- A bulkhead near the point of a grab tine's box-shaped arm; it keeps the box square.
- Measured from the digging plate's outer face and the arm's middle plane: side walls at 130 mm each way, back strip at 159 mm.
- 16 mm farther toward the point the side walls fold inward by 9°. Under load they push or pull up to 7 kN sideways there.
- The box's long corner welds pass this place.
- It is closed in for good, with no access later.
- Yearly need: 100.

The walls fix the outline at 260 × 159 mm, which leaves the thickness and the corners to choose.

A force of 7 kN spread over the plate's height is small: on 119 mm of straight edge and 8 mm of thickness it is about 7 MPa. So 8 mm S355 is enough, and it is thick enough to weld to heavier plates without burning through. It is cut flat by laser and needs no bending.

All four corners are clipped by 20 mm. The corner welds of the box can then run through without a stop, and the bulkhead's own welds end clear of them instead of piling up in a corner. The clips also keep the spaces on both sides connected.

There are no other holes, since nothing passes here and nobody will reach it again.

The part in build123d (millimetres):

```python
"""Nose diaphragm."""

import math
from build123d import *

HINGE_R = 370
BELLY = 1232  # widest place of the bowl, under the hinge
BACK_REACH = 1717
LOWER_R = 1130
BOX_IN = 130
TAPER_AT = 176
BACK_T = 12
BACK_RECESS = 5
DIAPHRAGM_T, DIAPHRAGM_CLIP = 8, 20
SHELL_REACH = 1505
SHELL_R = 960
TIP_SEAM = 54
TIP_R = 850
TIP_SLOPE = 21.5


def way(angle):
    return Vector(math.cos(math.radians(angle)), math.sin(math.radians(angle)))


def line(angle, through, beyond=0):
    return angle, Vector(through).dot(way(angle)) + beyond


def on(edge, along=0, off=0):
    """The point on an edge, so far clockwise from the foot of its normal and so far off it."""
    return way(edge[0]) * (edge[1] + off) + way(edge[0] - 90) * along


def station(edge, point):
    return point.dot(way(edge[0] - 90))


def reach(edge, centre, radius):
    """Where an edge runs into a circle, as a place along the edge."""
    return station(edge, centre) - math.sqrt(radius**2 - (edge[1] - centre.dot(way(edge[0]))) ** 2)


LOWER_C = Vector(BACK_REACH - HINGE_R - LOWER_R, -BELLY)
SHELL_C = Vector(SHELL_REACH - HINGE_R - SHELL_R, -BELLY)
TIP_C = SHELL_C + way(-TIP_SEAM) * (SHELL_R - TIP_R)
TIP = line(TIP_SLOPE - 90, TIP_C, TIP_R)
TIP_START = station(TIP, TIP_C)
FOLD = (TIP[0] - 90, TIP_START + TAPER_AT)
UNDER_BACK = BACK_RECESS + BACK_T


def diaphragm(depth, clipped=True):
    """A bulkhead in the box. Clipped corners let the box's long welds run through"""
    with BuildPart() as bulkhead:
        with BuildSketch() as outline:
            Rectangle(depth, 2 * BOX_IN, align=(Align.MIN, Align.CENTER))
            if clipped:
                chamfer(outline.vertices(), DIAPHRAGM_CLIP)
        extrude(amount=DIAPHRAGM_T)
    return bulkhead.part


face = (FOLD[0], FOLD[1] - 2 * DIAPHRAGM_T)

result = diaphragm(station(face, on(TIP)) - reach(face, LOWER_C, LOWER_R - UNDER_BACK))
```
